Inside a welding robot's forearm this part leads a loose 9 mm cable bundle from a guide tube up through the ceiling into a closed motor room, and keeps spatter off it. Take the tube's end, on its axis, as the origin, with x toward the wrist: the tube is 34 mm outside and comes from behind; the ceiling is a flat seat 46 mm above the axis, from x = −10 to 70 and 54 mm wide, with a 32 by 30 mm opening centred at x = 17 and two M4 threads at x = 50, 12 mm to each side. Below the seat the space is a channel of 48 mm radius about the axis; the part is put in from below and then slid back over the tube, and 300 are made yearly.

The duct turns a loose bundle through a right angle in a closed box. A356, sand cast over a core, gives that box in one piece with smooth corners and shrugs off spatter.

Outside it is 46 × 44 at the bottom and widens upward with 1.5° of draft, so it leaves the sand. The walls are 4 thick, which leaves 38 × 36 inside, more than the opening above. Its floor lies 24 below the axis, and its lower corners keep within 33 of it, well inside the channel.

The top is faced flat for the ceiling. A flange runs forward to the two M4 screws, 6 thick under their heads. The rear wall is bored to 34.4, so it slides over the 34 tube with 0.2 all round, and the tube ends about 2.5 inside the wall.

The model, in CadQuery:

```python
"""Harness duct. z counts from the tube's axis, and the tube's end, the brief's origin, lies at x = 314."""

import cadquery as cq

DRAFT = 1.5
CLEAR = {3: 3.4, 4: 4.5, 5: 5.5, 6: 6.6, 8: 9, 10: 11, 12: 13.5, 16: 18}
COVER_WALL = 4
DUCT, DUCT_AT, DUCT_Z, DUCT_FLANGE_T, DUCT_SCREWS = (46, 44), (331, 0), (-24, 46), 6, [(364, 12), (364, -12)]
ROLL_TUBE_D = 34


def boss(foot, top, at, size, r, edge=0):
    """A boss that has size (two sides with corners r) at its top and widens upward to its foot; edge rounds the top."""
    profile = cq.Sketch().rect(*size).vertices().fillet(r)
    part = cq.Workplane("XY", origin=(*at, top)).placeSketch(profile).extrude(foot - top, taper=-DRAFT)
    return part.faces("<Z").edges().fillet(edge) if edge else part


# It takes the harness from the roll guide tube up into the motor room.
bottom, top = DUCT_Z
flange = boss(top, top - DUCT_FLANGE_T - 1, (DUCT_SCREWS[0][0] - 8, 0), (32, DUCT[1] - 4), 6)
core = boss(top + 3, bottom + COVER_WALL, DUCT_AT, (DUCT[0] - 2 * COVER_WALL, DUCT[1] - 2 * COVER_WALL), 3, 2)
duct = boss(top, bottom, DUCT_AT, DUCT, 6, 4).union(flange).cut(core)

# screw holes, with the heads sunk into the flange from below
screw = 4
under_flange = cq.Plane(origin=(0, 0, top - DUCT_FLANGE_T - 1), xDir=(1, 0, 0), normal=(0, 0, -1))
duct = (
    duct.copyWorkplane(cq.Workplane(under_flange))
    .pushPoints(DUCT_SCREWS)
    .cboreHole(CLEAR[screw], 2 * screw, 1)
)

# guide tube bore
DUCT_BACK = DUCT_AT[0] - DUCT[0] / 2
bore = (
    cq.Workplane("YZ", origin=(DUCT_BACK - 3, 0, 0))
    .circle((ROLL_TUBE_D + 0.4) / 2)
    .extrude(3 + COVER_WALL + 4)
)

result = duct.cut(bore)
```
